This is the main pivot at the head of an air cylinder that holds up a moving platform. It rocks in two bearings, and a second pin crosses it at 90° to carry the cylinder's fork.

Requirements, measured from the crossing point:
- Taper roller bearings, 30 bore and 17 wide, whose inner rings bear on shoulders 80 out on each side.
- Shaft seals with a 35 mm lip, just inboard of the bearings.
- It is fitted endways through an ear with a 52.5 mm opening. The ears' inner faces are 70 out.
- The cross pin is 36.05 in diameter with a 42 mm collar. The press has to stop when the collar's face is 23 from the trunnion's axis.
- Load from the pin: up to 31.4 kN, square to the pin, with slow rocking. As the fork swings on the pin, the load leans up to 35° either way from square to the trunnion, toward its ends.
- 36 a year.

The 52.5 mm opening caps the diameter, so the body is 52: as thick as will pass, because the pin's hole takes a lot out of the middle. With a 36 mm cross bore, about 7,270 mm³ of section modulus is left. Half the load, 15.7 kN, acts 88.5 mm out at the bearing's middle, which gives about 190 N/mm². That is with the load square to the trunnion, the worst case for bending: at 35° of lean it drops to about 156 N/mm², and 18 kN pushes endways through one shoulder into its bearing. That calls for 42CrMo4 rather than plain steel.

The piece is turned, cross bored, then ground on journals and seal lands. The body ends 68 out, 2 mm short of the ears. Then come 35 mm lands for the seals, shoulders at 80, and 30.02 mm journals that give the inner rings a tight fit. They end at 96, 1 mm inside the bearing's outer face.

The bore is 36.00, so the pin has 0.05 of press. A 44 mm spot face, 23 from the axis, gives its collar a definite stop, and a small cone leads the pin in.

The part in CadQuery (millimetres):

```python
"""Long trunnion."""

import cadquery as cq

LEAD_IN = 0.5
EDGE = 1
EAR_IN = 49
EAR_T = 28
EAR_OUT = EAR_IN + EAR_T
TAPER_BORE = 30
TAPER_T = 17
JOURNAL_D = TAPER_BORE + 0.02
LIP_D = 35
JOINT_SHIM_T = 1
SHOULDER = EAR_OUT - JOINT_SHIM_T - TAPER_T
JOURNAL_END = SHOULDER + TAPER_T - 1
TRUNNION_D, TRUNNION_BODY = 52, EAR_IN - 2
PIN_D = 36
PIN_SEAT_D = 44
PIN_SEAT = 23
HANGER_SPREAD = 21  # EAR_IN and EAR_OUT are for a shorter pivot; this one's ears each stand this much further out


def journal(d, end, edge):
    """A round about z that reaches end on both sides, with chamfered rims."""
    return cq.Workplane("XY").cylinder(2 * end, d / 2).faces("|Z").edges().chamfer(edge)


spread = HANGER_SPREAD

pivot = (
    journal(TRUNNION_D, TRUNNION_BODY + spread, EDGE)
    .union(journal(LIP_D, SHOULDER + spread, LEAD_IN))
    .union(journal(JOURNAL_D, JOURNAL_END + spread, EDGE))
)

seat = cq.Workplane("YZ", origin=(PIN_SEAT, 0, 0))
lead_in = cq.Solid.makeCone(
    PIN_D / 2 - LEAD_IN,
    PIN_D / 2 + LEAD_IN,
    2 * LEAD_IN,
    pnt=cq.Vector(PIN_SEAT - 2 * LEAD_IN, 0, 0),
    dir=cq.Vector(1, 0, 0),
)
pivot = (
    pivot.cut(seat.circle(PIN_D / 2).extrude(-TRUNNION_D))
    .cut(seat.circle(PIN_SEAT_D / 2).extrude(TRUNNION_D))
    .cut(cq.Workplane(obj=lead_in))
)

result = pivot
```
